Two separate vacuum circuits pass through one hollow spindle: one down the middle, the other around it. Design the piece that parts them. Positions run along the axis from the floor of its seat in the manifold.

- Manifold: a 12 mm bore from 0 to 5.5, with a 10 mm air passage in its floor.
- Spindle: a 25 mm bore from 9.5 to 197, ending in a drill's cone 7.5 mm high; beyond the cone, a 12 mm bore up to 216, where it widens to 14.5 mm.
- Outer circuit: enters the wide bore through a 7 mm side hole centred at 195.
- Inner circuit: enters the 14.5 mm bore through a 7 mm side hole centred at 219, which must stay open.
- All parts turn together. The difference in pressure is at most 80 kPa.
- It is pushed in blind during assembly and must come out for new seals.
- Moist air passes through. 40 a year.

Nothing moves against this part and the pressure is low, so it is simply a tube with a seal at each end. Brass resists the moist air without plating and turns cleanly.

Drawn tube of 14 x 7 mm matches the side holes with its bore and leaves a wide ring of air inside the 25 mm spindle. Only the ends need the lathe. They are turned to 11.9 mm for the 12 mm bores, each with a groove 2 mm wide and 9.6 mm in diameter. A 1.5 mm O-ring there is squeezed by a fifth, and 1.3 mm of wall remains beneath it.

The length is 213 mm, so the far end stops 2.5 mm before the inner circuit's side hole. The far shoulder, at 199 mm, stops 1.3 mm short of the drill's cone. At 200 mm the gap would be only 0.3 mm, less than the usual ±0.5 mm on such lengths, and a tube that touches too soon holds the manifold off the spindle. With ±0.5 mm on both tube and spindle, the gap now stays between 0.3 and 2.3 mm. Should the tube creep by 2.3 mm, its far end still stops 0.2 mm before the side hole, and the near groove, 1 to 3 mm from the floor, stays within its 5.5 mm seat. A 1.5 mm taper on the far end finds the bore blind. The O-ring behind it has no such help: 12.6 mm across, it must pass the bare edge where the 12 mm bore meets the cone, and a cut there would join the two circuits. Before the tube is fitted, that edge of the spindle needs a smooth lead-in, 13 mm wide at its mouth and sloping at 20° to the axis. This is asked of the spindle's designer. The lead-in ends at 202 mm, and the O-ring's groove lies beyond it, from 207 mm.

CAD program (FreeCAD, mm):

```python
"""Core tube, along z. The floor of its seat in the manifold lies at z = 31."""

import FreeCAD as App
import Part
from FreeCAD import Vector

air_d = 7
core_d, core_seat, core_from, core_to = 14, 12, 31, 244
core_seals, core_groove_d, core_groove_w = (33, 239), 9.6, 2  # for O-rings 9.5 x 1.5
core_end_r, core_shoulders = core_seat / 2 - 0.05, (38, 230)  # the far one stops 1.3 short of the drill's cone in the spindle
core_profile = [(air_d / 2, core_from), (core_end_r - 0.4, core_from), (core_end_r, core_from + 0.4), (core_end_r, core_shoulders[0]), (core_d / 2, core_shoulders[0]),
                (core_d / 2, core_shoulders[1]), (core_end_r, core_shoulders[1]), (core_end_r, core_to - 1.5), (core_end_r - 1, core_to), (air_d / 2, core_to)]


def spin(profile):
    """Revolves a profile of (radius, height) about the z axis."""
    points = [Vector(r, 0, z) for r, z in profile]
    face = Part.Face(Part.makePolygon(points + points[:1]))
    return face.revolve(Vector(0, 0, 0), Vector(0, 0, 1), 360)


def about(size, middle=0):
    return middle - size / 2, middle + size / 2


def groove(root, rim, span):
    """A groove round the z axis, between two diameters."""
    return spin([(root / 2, span[0]), (rim / 2, span[0]), (rim / 2, span[1]), (root / 2, span[1])])


tube = spin(core_profile)
for z in core_seals:
    tube = tube.cut(groove(core_groove_d, core_d, about(core_groove_w, z)))

result = tube
Part.show(result)
```
